Design the plug that seals the stern of a toy submarine's dry hull. It comes out by hand at every change of cells.

All x are aft from the bow, on the hull's axis. The hull ends at x 82.5, outer radius 20.75; its bore has a radius of 19.58 at x 80 and a lead-in at the mouth. The seal is a silicone O-ring 35.5 x 2; a separate ring of bore radius 17.73, x 77.6 to 78.6, closes its groove in front. A contact plate, 29 x 7 x 0.3, lies on the cover at x 77.9, centred 5 below the axis, with a middle hole for a 2 mm screw and a 1.3 mm hole 4.4 beside it. It must meet the cells squarely: a bulkhead, rear face x 75.6, has a notch 4.4 wide above z 15.3.

The tail outside leaves radius 20.95 to x 84.1. There a shoulder steps in to radius 18.35 and keeps the cover from backing out; behind it the room is a cone down to radius 10.4 at x 94.6, and ends at x 96.1. Water presses with 18 N, the cells with 10 N; the ring drags about 20 N. 100,000 a year.

The ring's drag decides the outside: fingers need something to hook behind. A mushroom grip 17 mm across stands 5.5 mm clear of the cone, and ends 1 mm short of the tail.

The ring's seat is open in front until the separate ring is fitted. One piece of steel can therefore form the whole seat without a parting line under the seal. Its root radius of 18.1 leaves 1.48 mm for the 2 mm cord, a squeeze of 26%.

A key 3.8 mm wide reaches forward to x 71.4. It enters the bulkhead's notch before the O-ring touches the hull, so the cover is turned to its place while it still moves freely. Its tip is tapered to find the notch.

ABS, injection moulded, with walls of about 1.3 mm. The collar behind the ring's seat is thicker, 2.8 mm, and so is the wall under the seat where the key joins it, 2.3 mm. Both cool last and can sink, so the seat must be measured all round on the first mouldings. The cone is hollow and open to the hull, which adds lift astern. Ribs inside back the contact plate, and a boss and a peg locate it. A flange stops on the hull's end after 0.5 mm of play.

The part in FreeCAD (millimetres):

```python
"""Battery cover. The ring's seat is open ahead, so that one piece of steel forms it without a seam. The greased ring of 40 Shore A slides at about 20 N; two fingers hook behind the head of the grip."""

import math
import FreeCAD as App
import Part
from FreeCAD import Vector

PORT, STARBOARD = -1, 1
SIDES = (PORT, STARBOARD)
BORE_DRAFT = 0.6
PILOT = 1.6
BOSS_D = 4.4
LENGTH = 106
HULL_FLANGE_END = 23.4
HULL_END = 82.5
HULL_R = (20.5, 20.75)
BORE_R = (19.05, 19.6)
REAR_CORD = 2
REAR_SQUEEZE = 0.26
CELL_Y = 10.4
CELL_Z = -5
STRIP = 0.3
BRIDGE_PEG_Y = 4.4
BRIDGE_PEG_HOLE = 1.3
COVER_FRONT, COVER_GROOVE, COVER_END, COVER_TIP, COVER_PLAY, COVER_R = 77.9, (78.6, 81.3), 84.1, 88.2, 0.5, 18
KEEPER_FRONT = 77.6
KEEPER_R = 17.7
GRIP_X, GRIP_R, GRIP_NECK = (93.7, 95.1), 8.5, 3.5
KEY_HALF, KEY_Z, KEY_TIP, KEY_TAPER = 2, (15.7, 17.6), 71.4, 2  # the key is in its notch before the ring touches the hull


def tan(degrees):
    return math.tan(math.radians(degrees))


def bore_r(x):
    return BORE_R[0] + (BORE_R[1] - BORE_R[0]) * (x - HULL_FLANGE_END) / (HULL_END - HULL_FLANGE_END)


def outline(*points):
    """A closed face through the points; a third number rounds that corner."""
    corners = [Vector(p[0], p[1], 0) for p in points]
    ends, arcs = [], []
    for i, p in enumerate(points):
        corner = corners[i]
        if len(p) > 2:
            r = p[2]
            back = (corners[i - 1] - corner).normalize()
            ahead = (corners[(i + 1) % len(corners)] - corner).normalize()
            half = back.getAngle(ahead) / 2
            a = corner + back * (r / math.tan(half))
            b = corner + ahead * (r / math.tan(half))
            middle = corner + (back + ahead).normalize() * (r / math.sin(half) - r)
            ends.append((a, b))
            arcs.append([Part.Arc(a, middle, b).toShape()])
        else:
            ends.append((corner, corner))
            arcs.append([])
    edges = []
    for i, arc in enumerate(arcs):
        edges.append(Part.LineSegment(ends[i - 1][1], ends[i][0]).toShape())
        edges += arc
    return Part.Face(Part.Wire(edges))


def turned(*points):
    """An outline of (x, radius) revolved about X."""
    return outline(*points).revolve(Vector(0, 0, 0), Vector(1, 0, 0), 360)


def upright(*points):
    """An outline of (radius, z) revolved about Z."""
    face = outline(*points).rotated(Vector(0, 0, 0), Vector(1, 0, 0), 90)
    return face.revolve(Vector(0, 0, 0), Vector(0, 0, 1), 360)


def raised(y0, y1, z0, z1, start, end, draft):
    """A rectangle across X, extruded forward from start to end and narrowing by the draft."""
    inset = (start - end) * tan(draft)
    wedge = Part.makeWedge(y0, -start, z0, z0 + inset, y0 + inset, y1, -end, z1, z1 - inset, y1 - inset)
    return wedge.rotated(Vector(0, 0, 0), Vector(0, 0, 1), 90)


def peg(d, a, b, draft=0):
    """A round from point a to point b, d across at a and narrowing by the draft."""
    way = Vector(*b) - Vector(*a)
    if draft:
        return Part.makeCone(d / 2, d / 2 - way.Length * tan(draft), way.Length, Vector(*a), way)
    return Part.makeCylinder(d / 2, way.Length, Vector(*a), way)


def pilot_hole(d, a, b, draft=0):
    """A cored hole from a to b, with a lead-in at its mouth."""
    way = Vector(*b) - Vector(*a)
    depth = way.Length
    hole = upright((0, -0.2), (d / 2 + 0.25, -0.2), (d / 2 + 0.25, 0), (d / 2, 0.3), (d / 2 - depth * tan(draft), depth), (0, depth))
    return hole.transformed(App.Placement(Vector(*a), App.Rotation(Vector(0, 0, 1), way)).toMatrix())


def cover_cone(wall=0.0):
    """The cover's hollow cone gives lift astern; with a wall, the room in it and in the grip's neck."""
    return turned((KEEPER_FRONT, 0), (KEEPER_FRONT, COVER_R - wall), (COVER_END - wall / 2, COVER_R - 0.1 - wall), (COVER_TIP - wall - 0.3, 15 - wall / 2, 2.4 - wall), (COVER_TIP - wall, GRIP_NECK - wall, 0.5),
                  (GRIP_X[1] - 0.2 - wall, GRIP_NECK - wall - 0.1), (GRIP_X[1] - 0.2 - wall, 0))


def cover_land():
    return bore_r(COVER_FRONT) - 0.1


(front, rear), land, root = COVER_GROOVE, cover_land(), bore_r(sum(COVER_GROOVE) / 2) - REAR_CORD * (1 - REAR_SQUEEZE)  # seat for an O-ring 35.5 x 2
key = raised(-KEY_HALF, KEY_HALF, *KEY_Z, COVER_END + 2, KEY_TIP, BORE_DRAFT)

cover = cover_cone().common(Part.makeBox(LENGTH - rear, 60, 60, Vector(rear, -30, -30)))
cover = cover.fuse(turned((KEEPER_FRONT, 0), (KEEPER_FRONT, KEEPER_R - 0.2), (KEEPER_FRONT + 0.2, KEEPER_R), (front, KEEPER_R), (front, root - 0.02), (rear, root + 0.02, 0.4), (rear, land),
                          (HULL_END + COVER_PLAY - 0.1, land, 0.5), (HULL_END + COVER_PLAY, HULL_R[1]), (COVER_END - 0.18, HULL_R[1]), (COVER_END, COVER_R + 0.4, 1.2), (COVER_END + 1.2, COVER_R - 1.4), (COVER_END + 1.2, 0)))
cover = cover.fuse(turned((GRIP_X[0] - 1.2, 0), (GRIP_X[0] - 1.2, GRIP_NECK - 0.4), (GRIP_X[0] - 0.1, GRIP_NECK + 0.4, 0.8), (GRIP_X[0], GRIP_R, 0.4), (GRIP_X[1] - 0.2, GRIP_R, 0.4), (GRIP_X[1], 0)))
cover = cover.removeSplitter().cut(cover_cone(1.3).cut(key))

seat = [raised(-20, 20, CELL_Z - 0.75, CELL_Z + 0.75, COVER_TIP, COVER_FRONT, BORE_DRAFT), peg(BOSS_D, (COVER_TIP, 0, CELL_Z), (COVER_FRONT, 0, CELL_Z), BORE_DRAFT),
        *[raised(side * CELL_Y - 0.7, side * CELL_Y + 0.7, CELL_Z - 3.5, CELL_Z + 3.5, COVER_TIP, COVER_FRONT, BORE_DRAFT) for side in SIDES]]
cover = cover.fuse(seat[0].multiFuse(seat[1:]).common(cover_cone(0.6))).removeSplitter()  # ribs behind the contact plate
cover = cover.cut(pilot_hole(PILOT + 0.05, (COVER_FRONT, 0, CELL_Z), (COVER_TIP - 3, 0, CELL_Z), BORE_DRAFT))
cover = cover.fuse(peg(BRIDGE_PEG_HOLE - 0.2, (COVER_FRONT, BRIDGE_PEG_Y, CELL_Z), (COVER_FRONT - STRIP, BRIDGE_PEG_Y, CELL_Z)))

taper = outline((KEY_TIP, -0.6), (KEY_TIP + KEY_TAPER, -KEY_HALF), (KEEPER_FRONT, -KEY_HALF - 1), (KEEPER_FRONT, KEY_HALF + 1), (KEY_TIP + KEY_TAPER, KEY_HALF), (KEY_TIP, 0.6))
key_end = key.common(taper.extrude(Vector(0, 0, 30))).common(peg(2 * KEEPER_R - 0.4, (KEEPER_FRONT, 0, 0), (KEY_TIP, 0, 0), BORE_DRAFT))
cover = cover.fuse(key_end).removeSplitter()

result = cover
Part.show(result)
```
